An engine's output shaft carries a clutch and a belt pulley, and it needs a bearing just under them. Design the arm that holds this bearing.

The origin is the shaft's axis, at the underside of the plate that the arm hangs from. The bearing is 15 × 32 × 9 mm and sits from −6.5 to +2.5 mm. Below it the shaft is 19 mm thick. The plate has slots for M6 screws at (−60.6, 82.8) and (−16.6, 82.8), so the arm can follow the engine when the belt is tensioned. A cover post with an M4 stud stands on your part at (−26.6, 58.8).

The belt runs 42.5 mm up and pulls toward (−82.6, 174.8). Allow 1.3 kN at the bearing. A flange turns below, so stay above −11 mm; the clutch turns above, so stay under +3. Outdoor use, 40 a year.

The line of pull crosses the screws' row at x = −39, midway between them. Both screws therefore share the 1.3 kN evenly, and the bracket is pressed along its own plane with hardly any bending. A flat plate is enough. The slots run along the pull, so friction alone holds the arm: at a coefficient of 0.15 each screw must clamp with 4.3 kN, and an M6 tightened to 7 N m gives about 6 kN.

I use 8 mm 6061-T6, laser-cut and then milled for the bearing. Two arms run from the screws to a ring of 21 mm radius, which leaves 5 mm of metal round the bearing. Two cut-outs take weight from between them.

The seat is 6.5 mm deep and 0.02 mm under the bearing's size, for a light press fit. A 26 mm hole below it leaves a lip under the outer ring and clears the 19 mm shaft. The screw holes are threaded M6, so the screws go in from above through the slots and no nut is needed underneath, where it would reach below −11 mm. An M4 thread takes the post.

The part in FreeCAD (millimetres):

```python
"""Engine bracket. Holds the bearing under the clutch, in line with the belt's pull.

z = 0 is the bracket's underside, 8 mm under the brief's origin. x and y run from the machine's centre:
the brief's shaft stands at ENGINE_AT (172.6, -174.8), and the main shaft that its belt drives at (SHAFT_X, 0).
"""

from math import acos, atan2, cos, hypot, pi, radians, sin
import FreeCAD as App
import Part
from FreeCAD import Vector

B6002 = (15, 32, 9)
PRESS = 0.02
LEAD_IN = 0.4
UP = Vector(0, 0, 1)
DOWN = Vector(0, 0, -1)
SHAFT_X = 90
PLATE = 8
SEAT_DEPTH = 6.5
SEAT_LIP = 26
ENGINE_REACH, ENGINE_BEARING = 193.3, -64.7  # from its main shaft; the reach suits a 736 mm belt
ENGINE_AT = (SHAFT_X + ENGINE_REACH * cos(radians(ENGINE_BEARING)), ENGINE_REACH * sin(radians(ENGINE_BEARING)))
BRACKET_SCREWS = [(112, -92), (156, -92)]
SHORT_POST = (146, -116)


def hole(shape, d, depth, *ats, way=DOWN):
    for at in ats:
        shape = shape.cut(Part.makeCylinder(d / 2, depth, Vector(*at), way))
    return shape


def seat(shape, d, depth, *ats, way=DOWN):
    """A bore with its lead-in."""
    shape = hole(shape, d, depth, *ats, way=way)
    for at in ats:
        shape = shape.cut(Part.makeCone(d / 2 + LEAD_IN, d / 2, LEAD_IN, Vector(*at), way))
    return shape


def band(a, ra, b, rb):
    """The face that a taut band round two circles encloses."""
    way, spread = atan2(b[1] - a[1], b[0] - a[0]), acos((ra - rb) / hypot(b[0] - a[0], b[1] - a[1]))
    on = lambda c, r, t: Vector(c[0] + r * cos(way + t), c[1] + r * sin(way + t), 0)
    return Part.Face(Part.Wire([
        Part.Arc(on(a, ra, spread), on(a, ra, pi), on(a, ra, -spread)).toShape(),
        Part.LineSegment(on(a, ra, -spread), on(b, rb, -spread)).toShape(),
        Part.Arc(on(b, rb, -spread), on(b, rb, 0), on(b, rb, spread)).toShape(),
        Part.LineSegment(on(b, rb, spread), on(a, ra, spread)).toShape(),
    ]))


first, second = BRACKET_SCREWS
thickness = Vector(0, 0, PLATE)
middle = Part.Face(Part.makePolygon([Vector(*p) for p in (first, ENGINE_AT, second, first)]))

bracket = band(first, 9, second, 9).extrude(thickness)
bracket = bracket.multiFuse([
    band(first, 9, ENGINE_AT, 21).extrude(thickness),
    band(second, 9, ENGINE_AT, 21).extrude(thickness),
    middle.extrude(thickness),
]).removeSplitter()
bracket = bracket.cut(band((153, -133), 9, (157, -141), 10).extrude(thickness))
bracket = bracket.cut(band((126, -99), 7, (141, -99), 7).extrude(thickness))

bracket = seat(bracket, B6002[1] - PRESS, SEAT_DEPTH, (*ENGINE_AT, PLATE))
bracket = hole(bracket, SEAT_LIP, PLATE, ENGINE_AT, way=UP)
bracket = hole(bracket, 6, PLATE, *BRACKET_SCREWS, way=UP)
bracket = hole(bracket, 4, PLATE, SHORT_POST, way=UP)

result = bracket.removeSplitter()
Part.show(result)
```
